This part closes each end of a rowing machine's rear foot and houses its height adjuster. The foot is a flat oval steel tube, 70 x 40 mm with a 2 mm wall, its underside 18 mm above the floor. Measured outward from the part's inner edge, the tube's underside ends at 28 mm, and its top runs on to 55 mm at a 34 degree mitre. A 3.3 mm hole in the tube's underside, 15 mm from the same edge, takes a 4.2 x 19 mm tapping screw. A hand-turned wheel, 38 mm across and 12 mm high, sits at 50 mm with its underside 35 mm above the floor. It drives an M8 screw whose rubber foot, 20.6 x 37 mm, must rise and fall without turning. With the rower at the back and the floor uneven, one adjuster may carry 960 N. There are two per machine, so 40,000 a year.

The 960 N should go into steel, not into a plastic roof. Two props, 3 mm wide, stand between the wheel and the inside of the tube's top wall, which reaches over the wheel. They bear on about 17 mm of tube each: 960 / (2 x 3 x 17) = 9 MPa on average. But the inner face of the tube's top wall ends at 53.6 mm, only 3.6 mm beyond the wheel's axis, so the pressure crowds into the last 3 x 3.6 = 11 mm and peaks at 2 x 960 / (2 x 3 x 11) = 29 MPa. PP yields at about 30 MPa, so the props as drawn have no margin. They must be made 5 mm wide before the mould is cut, which brings the peak down to 17 MPa.

The cap is injection moulded PP with 2.5 mm walls, 84 mm wide and 72 mm long. Only its roof differs: it grows from 1.7 mm at the socket's mouth to 4.5 mm above the tube's end. Slides form the tube's socket and the wheel's window. The socket is drafted, with 0.3 mm of play at its deepest and 0.8 mm at its mouth, and has a mitred floor to suit the tube.

Two lengthwise ribs leave about 22 mm between them at the foot, so the 20.6 mm foot slides but can't turn. The window is 44 mm wide and 12.4 mm high: fingers reach the wheel's rim, and the wheel has 0.4 mm of float. One tapping screw holds the cap from below, in a boss that ends 5 mm above the floor and keeps the head clear of it.

CAD program (FreeCAD, mm):

```python
"""Rear cap."""

import FreeCAD as App
import Part
from FreeCAD import Vector
from math import radians, sin, tan

SIDES = (-1, 1)  # left, right
WALL, DRAFT = 2.5, 1  # mouldings
SCREW_HOLE = 4.6
OVAL = (70, 40)
OVAL_Z = 38
CAP_WIDE = 84
CAP_LONG = 72
CAP_SKIRT = 30
CAP_EAVES = 53
SOCKET, SOCKET_PLAY, CAP_SCREW, CAP_BOSS, CAP_RIBS = 28, 0.2, 15, 5, 12
LEVEL_HIGH = 12
LEVEL_Z = 35
LEVEL_WINDOW = 44
REAR_WALL = 2
REAR_SOCKET = (31, 31, 0.5)  # depth at its underside, mitre, draft
OVAL_TOP = OVAL_Z + OVAL[1] / 2


def outline(corners):
    """A polygon; a third number rounds that corner."""
    points = [Vector(c[0], 0, c[1]) for c in corners]
    bends = []
    for i, corner in enumerate(corners):
        p = points[i]
        if len(corner) < 3:
            bends.append((p,))
            continue
        r = corner[2]
        a = (points[i - 1] - p).normalize()
        b = (points[(i + 1) % len(points)] - p).normalize()
        half = a.getAngle(b) / 2
        middle = p + (a + b).normalize() * (r / sin(half) - r)
        bends.append((p + a * (r / tan(half)), middle, p + b * (r / tan(half))))
    edges = []
    for bend, following in zip(bends, bends[1:] + bends[:1]):
        if len(bend) == 3:
            edges.append(Part.Arc(*bend).toShape())
        edges.append(Part.makeLine(bend[-1], following[0]))
    return Part.Face(Part.Wire(edges))


def profile(corners):
    """A side view, given as (y, z), extruded across the whole cap."""
    points = [Vector(-CAP_WIDE, y, z) for y, z in corners]
    return Part.Face(Part.makePolygon(points + points[:1])).extrude(Vector(2 * CAP_WIDE, 0, 0))


def peg(d, start, end, draft=DRAFT):
    """A drafted boss or core pin, d across at its end."""
    high = abs(end - start)
    return Part.makeCone(
        d / 2 + high * tan(radians(draft)),
        d / 2,
        high,
        Vector(0, CAP_SCREW, start),
        Vector(0, 0, end - start),
    )


def rib(long, wide, x, y, top, high):
    """A wall that narrows downward from its top."""
    a, b = long / 2, wide / 2
    inset = high * tan(radians(0.5))
    wedge = Part.makeWedge(
        inset - a, -high, inset - b, -b, -a,
        a - inset, 0, b - inset, b, a,
    )
    return wedge.rotated(Vector(0, 0, 0), Vector(1, 0, 0), 90).translated(Vector(x, y, top))


def cap_body(wall=0):
    """A foot cap's outside, or the room in it. y runs outward from its inner face."""
    x, roof = CAP_WIDE / 2 - wall, OVAL_TOP + SOCKET_PLAY
    top = [(59.5 - 1.1 * wall, roof), (1 + wall, roof)] if wall else [(57.5, 63), (1, 60.5)]
    front = outline([
        (-x, 0),
        (x, 0),
        (x - 1, CAP_EAVES - 0.7 * wall, 4 - wall),
        (0, 72 - 1.1 * wall, 90 - wall),
        (1 - x, CAP_EAVES - 0.7 * wall, 4 - wall),
    ])
    side = profile([
        (wall, 0),
        (CAP_LONG - wall, 0),
        (CAP_LONG - 0.5 - wall, CAP_SKIRT - 0.2 * wall),
        *top,
    ])
    return front.extrude(Vector(0, CAP_LONG, 0)).common(side)


def cap_socket(end, mitre, draft):
    """The room for the tube. Its underside is level; the draft is in its roof and sides."""
    ovals = []
    x = (OVAL[0] - OVAL[1]) / 2
    for y in (-30, CAP_LONG):
        play = SOCKET_PLAY + (CAP_LONG - y) * tan(radians(draft))
        r, z = (OVAL[1] + play) / 2, OVAL_Z + play / 2
        a, b = Vector(-x, y, z + r), Vector(x, y, z + r)
        c, d = Vector(x, y, z - r), Vector(-x, y, z - r)
        ovals.append(Part.Wire([
            Part.makeLine(a, b),
            Part.Arc(b, Vector(x + r, y, z), c).toShape(),
            Part.makeLine(c, d),
            Part.Arc(d, Vector(-x - r, y, z), a).toShape(),
        ]))
    # the socket ends on a slope that passes through its underside at end
    low, high = -10, OVAL[1] + 10
    slope = tan(radians(mitre))
    underside = OVAL_Z - OVAL[1] / 2
    tube = profile([
        (-40, underside + low),
        (end + low * slope, underside + low),
        (end + high * slope, underside + high),
        (-40, underside + high),
    ])
    return Part.makeLoft(ovals, True, True).common(tube)


TUBE_ROOF = OVAL_TOP - REAR_WALL

# walls, screw boss and its rib
inner = rib(CAP_WIDE, 2.6, 0, SOCKET + 1.3, 64, 64)
for s in SIDES:
    inner = inner.fuse(rib(2.6, CAP_LONG, s * CAP_RIBS, CAP_LONG / 2, 64, 64))  # these guide the levelling foot
inner = (
    inner.fuse(peg(9, OVAL_Z, CAP_BOSS))
    .fuse(rib(2, CAP_SCREW, 0, CAP_SCREW / 2 + 1, OVAL_Z, OVAL_Z - 8))
    .common(cap_body(WALL / 2))
)

# between the levelling wheel and the tube's top wall
props = [
    Part.makeBox(
        3,
        CAP_LONG / 2,
        TUBE_ROOF - 0.1 - LEVEL_Z - LEVEL_HIGH,
        Vector(s * CAP_RIBS - 1.5, CAP_LONG / 2, LEVEL_Z + LEVEL_HIGH),
    ).common(cap_body(WALL / 2))
    for s in SIDES
]

level_window = Part.makeBox(
    LEVEL_WINDOW,
    CAP_LONG,
    LEVEL_HIGH + 0.4,
    Vector(-LEVEL_WINDOW / 2, SOCKET + 2.6, LEVEL_Z - 0.4),
)
level_window = level_window.makeFillet(1, [e for e in level_window.Edges if e.BoundBox.YLength > 1])

result = (
    cap_body()
    .cut(cap_body(WALL))
    .fuse(inner)
    .cut(cap_socket(*REAR_SOCKET))
    .cut(peg(SCREW_HOLE, 0, OVAL_Z, 0.5))
    .multiFuse(props)
    .cut(level_window)
    .removeSplitter()
)
Part.show(result)
```
